- One half of the soft floor of a gun carousel: it keeps ten gun butts from sliding or knocking together.
- Datum: the carousel's axis; angles from the straight seam between the halves.
- Below: a flat metal disc of radius 308, with M4 threads at radius 265, at 2°, 54° and 178°.
- At the axis: a 30 mm post, already in place when the pad is taken off for service.
- Above: barrel openings on rays at 9°, 27° and so on to 171°. Each butt must stand under its own ray.
- Butts: oval, mostly up to 130 × 45 mm; four of the ten up to 175 × 50 mm.
- Load: 5 kg a gun, set down by hand.
- Gun oil, dry air.
- 600 a year.

Foam protects the butts and can be cut flat, so no mould is needed. Each half is a 25 mm sheet of radius 305, deep enough to hold a butt upright. Being half-round, it slides away from the post sideways. Three M4 screws hold it without glue, so it can come off.

The pockets are cut right through and the guns stand on the disc. Six are 142 × 50 mm and four 188 × 54 mm, all ending at radius 292, which leaves 13 mm of foam outside.

The long ones are never neighbours. Toward the axis the rays close in, and two long pockets side by side would leave a web of only 1.3 mm. Next to a short one about 10 mm remains. The tips have 16 mm radii, which suit a butt's shape and do not start tears.

The part in CadQuery (millimetres):

```python
"""Butt pad. Held by its screws alone, so that it can be taken off to reach the screws under it that fasten the disc."""

from math import cos, radians, sin
import cadquery as cq

PAD_R, PAD_T, PAD_HOLE = 305, 25, 4.2
PITCH = 18                              # degrees from gun to gun
POCKET_END, POCKET_LONG, POCKET_SHORT, POCKET_TIP = 292, 188, 142, 16
POCKETS = [(POCKET_LONG, 54) if k in (1, 3, 6, 8) else (POCKET_SHORT, 50) for k in range(10)]
PAD_SCREWS = [(265, 2), (265, 3 * PITCH), (265, 178)]  # radius, angle
POST_D = 30


def polar(r, angle):
    return r * cos(radians(angle)), r * sin(radians(angle))


def pocket(length, width):
    """The oval of a butt plate."""
    flank = ((length / 2 - POCKET_TIP) ** 2 + width ** 2 / 4 - POCKET_TIP ** 2) / (width - 2 * POCKET_TIP)
    # where the flanks run into the tips
    x = (length / 2 - POCKET_TIP) * flank / (flank - POCKET_TIP)
    y = (flank - width / 2) * POCKET_TIP / (flank - POCKET_TIP)
    return (
        cq.Workplane("XY")
        .moveTo(-x, -y)
        .threePointArc((0, -width / 2), (x, -y))
        .threePointArc((length / 2, 0), (x, y))
        .threePointArc((0, width / 2), (-x, y))
        .threePointArc((-length / 2, 0), (-x, -y))
        .close()
        .extrude(PAD_T)
    )


pad = (
    cq.Workplane("XY")
    .moveTo(PAD_R, 0)
    .threePointArc((0, PAD_R), (-PAD_R, 0))
    .lineTo(-POST_D / 2, 0)
    .threePointArc((0, POST_D / 2), (POST_D / 2, 0))
    .close()
    .extrude(PAD_T)
)

for k, (length, width) in enumerate(POCKETS):
    pad = pad.cut(
        pocket(length, width)
        .translate((POCKET_END - length / 2, 0, 0))
        .rotate((0, 0, 0), (0, 0, 1), (k + 0.5) * PITCH)
    )

screws = (
    cq.Workplane("XY")
    .pushPoints([polar(r, a) for r, a in PAD_SCREWS])
    .circle(PAD_HOLE / 2)
    .extrude(PAD_T)
)

result = pad.cut(screws)
```
